Four plastic studs come down through a 2 mm neoprene strip at a wearer's fingertip. We need the piece under the cloth that they are fixed to.

The studs are 2.8 mm thick. From the datum on the strip's centre line they stand at x -4.5 and 3.5, y ±3.25. Their ends are melted over on this piece, with enough material for heads 4.4 mm across. The rear pair pulls with up to 35 N. Pressing during that step sinks the piece 0.6 mm into the cloth.

A finger rests against the other side, so nothing may stand out by more than 0.5 mm or feel sharp, and the melted heads must not be felt. We use 100,000 a year.

This is a washer for four studs that must disappear under a fingertip. A plate 1 mm thick, sunk 0.6 mm, stands 0.4 mm out of the cloth. It measures 15 x 13.5 mm, so it reaches 3.5 mm past the stud centres and spreads the 35 N over the neoprene instead of pulling through a punched hole.

The holes are 3 mm, which gives the studs 0.1 mm a side. Each widens to 4.4 mm over the last 0.6 mm on the skin side. The melted head fills that cone and ends flush.

The skin-side edge is rounded to 0.6 mm and the corners to 3.3 mm. The mould parts at the opposite face, which lies in the cloth, so any flash is buried there. The part is moulded in nylon, which stays tough in a 1 mm plate.

The model, in FreeCAD:

```python
"""Tip keeper."""

import FreeCAD as App
import Part
from FreeCAD import Vector

STUD_HOLE = 3
STUD_SPAN = 6.5
STAKE_D = 4.4
STAKE_H = 0.6
TIP_ROWS = (-4.5, 3.5)
KEEPER_T = 1
KEEPER_RIM = 3.5


def stud_places(rows, x=0):
    return [(x + row, side * STUD_SPAN / 2) for row in rows for side in (-1, 1)]


rows = TIP_ROWS

part = Part.makeBox(
    rows[-1] - rows[0] + 2 * KEEPER_RIM,
    STUD_SPAN + 2 * KEEPER_RIM,
    KEEPER_T,
    Vector(rows[0] - KEEPER_RIM, -STUD_SPAN / 2 - KEEPER_RIM, -KEEPER_T),
)
corners = [e for e in part.Edges if abs(e.CenterOfMass.z + KEEPER_T / 2) < 1e-4]
part = part.makeFillet(KEEPER_RIM - 0.2, corners)
bottom = [e for e in part.Edges if abs(e.CenterOfMass.z + KEEPER_T) < 1e-4]
part = part.makeFillet(KEEPER_T - 0.4, bottom)

for x, y in stud_places(rows):
    part = part.cut(Part.makeCone(STAKE_D / 2, STUD_HOLE / 2, STAKE_H, Vector(x, y, -KEEPER_T)))
    part = part.cut(Part.makeCylinder(STUD_HOLE / 2, KEEPER_T, Vector(x, y, -KEEPER_T + STAKE_H)))

result = part
Part.show(result)
```
